- Holds a cabinet door shut while its switch is ON. A 2 mm hardened pin in the switch's shaft turns in front of this part and blocks it.
- Distances count from the shaft's axis, heights forward from the seat in the handle's plate.
- Shaft: 5 mm square, corners at 3.3 mm. The pin reaches 5.5 mm. At OFF it points 90 degrees away, and the door must open freely. The contacts meet after 40 degrees of turn.
- Plate: the part enters from the side through a 20 x 3 mm slot, then windows 10.4 mm wide and 2.2 mm high. It is supported from 7.4 mm outwards. The last rib's outer face is at 19 mm, and a boss with a 1.8 mm pilot hole stands at 12.3 mm.
- Someone may pull hard on the locked door. No force is specified; a test will show it.
- Indoor air; 50,000 a year.

A flat steel blank does this job: pierced and blanked in one stroke from 2 mm DC01, then zinc plated. Thicker sheet would not pass the 2.2 mm windows with any useful play.

The tip stands 3.8 mm from the axis. That clears the turning shaft's corners by 0.5 mm, and at ON the pin overlaps it by 5.5 - 3.8 = 1.7 mm. The blade is 10 mm wide, so the pin comes in front of it early: when the contacts meet at 40 degrees, the overlap is already about 0.4 mm.

A pull on the door loads the tip about 2.7 mm beyond its support. The section there resists with 10 x 2² / 6 = 6.7 mm³. At a yield of 200 MPa it would start to bend at 200 x 6.7 / 2.7, roughly 490 N, still to be tested.

The outer end widens to 14 mm. Its shoulders meet the rib at 19 mm and set the tip's position without a gauge. One screw through a 2.5 mm hole keeps the blade from sliding out.

The model, in build123d:

```python
"""Door catch."""

from build123d import *

CATCH_W = 10
CATCH_T = 2
CATCH_R = 1
CATCH_HEAD = 14
CATCH_X = (3.8, 19, 23)
CATCH_SCREW_X = 12.3
CATCH_HOLE = 2.5


def span(x0, x1, y0, y1, mode=Mode.ADD):
    """A rectangle given by its edges."""
    with Locations(((x0 + x1) / 2, (y0 + y1) / 2)):
        Rectangle(abs(x1 - x0), abs(y1 - y0), mode=mode)


with BuildPart() as catch:
    with BuildSketch() as blank:
        span(CATCH_X[0], CATCH_X[1], -CATCH_W / 2, CATCH_W / 2)
        span(CATCH_X[1], CATCH_X[2], -CATCH_HEAD / 2, CATCH_HEAD / 2)
        ends = blank.vertices().group_by(Axis.X)
        fillet(ends[0] + ends[-1], CATCH_R)
        with Locations((CATCH_SCREW_X, 0)):
            Circle(CATCH_HOLE / 2, mode=Mode.SUBTRACT)
    extrude(amount=CATCH_T)

result = catch.part
```
